A grader's tie rod is adjusted by turning it on its threaded ends, and must then stay put. Each end is a steel sleeve, 42 mm outside, with a 3 mm slot along one wall. Your part squeezes the sleeve onto the thread inside. Two of them sit side by side on each sleeve, with their centres 38 mm apart, which makes 1,200 a year. Mechanics undo them outdoors with ordinary spanners, often after years of mud, and they must slide on over the sleeve's end during assembly.

The sleeve needs an even squeeze all round, released by one fastener. I use a split ring with two ears and an M10 bolt with a lock nut.

S355 plate of 25.4 mm sets the width and leaves 12.6 mm between neighbouring clamps. The outline is plasma cut, the bore is machined to 42.05 mm so that it slides on yet closes at once, and a 3 mm slot is sawn between the ears. The ring is 6 mm thick, thin enough to bend as the bolt pulls.

The bolt hole is 11 mm wide and 30 mm from the centre, leaving about 3.5 mm between it and the bore. Closer in, the bolt would soon touch the sleeve; further out, it would bend the ears more. The ears are 36 mm across, so a standard 50 mm bolt passes fully through its nut, and they reach 12 mm beyond the hole's centre to seat the bolt's head.

The model, in CadQuery:

```python
"""Tie clamp."""

import cadquery as cq

T25 = 25.4
TIE_D = 42
SLIT = 3
CLAMP_D = 54
CLAMP_BORE = TIE_D + 0.05
CLAMP_EAR = (42, 36)
CLAMP_BOLT_X = 30

reach, grip = CLAMP_EAR

ear = (
    cq.Workplane("XY")
    .box(grip, reach, T25)
    .edges("|Z and >Y")
    .fillet(3)
    .translate((0, reach / 2, 0))
)
slit = cq.Workplane("XY").box(SLIT, reach, T25).translate((0, CLAMP_BOLT_X, 0))
bolt = (
    cq.Workplane("YZ", origin=(0, CLAMP_BOLT_X, 0))
    .circle(11 / 2)
    .extrude(CLAMP_D / 2, both=True)
)

clamp = (
    cq.Workplane("XY")
    .circle(CLAMP_D / 2)
    .extrude(T25 / 2, both=True)
    .union(ear)
    .faces(">Z")
    .workplane(origin=(0, 0, 0))
    .hole(CLAMP_BORE)
    .cut(slit)
    .cut(bolt)
)

result = clamp
```
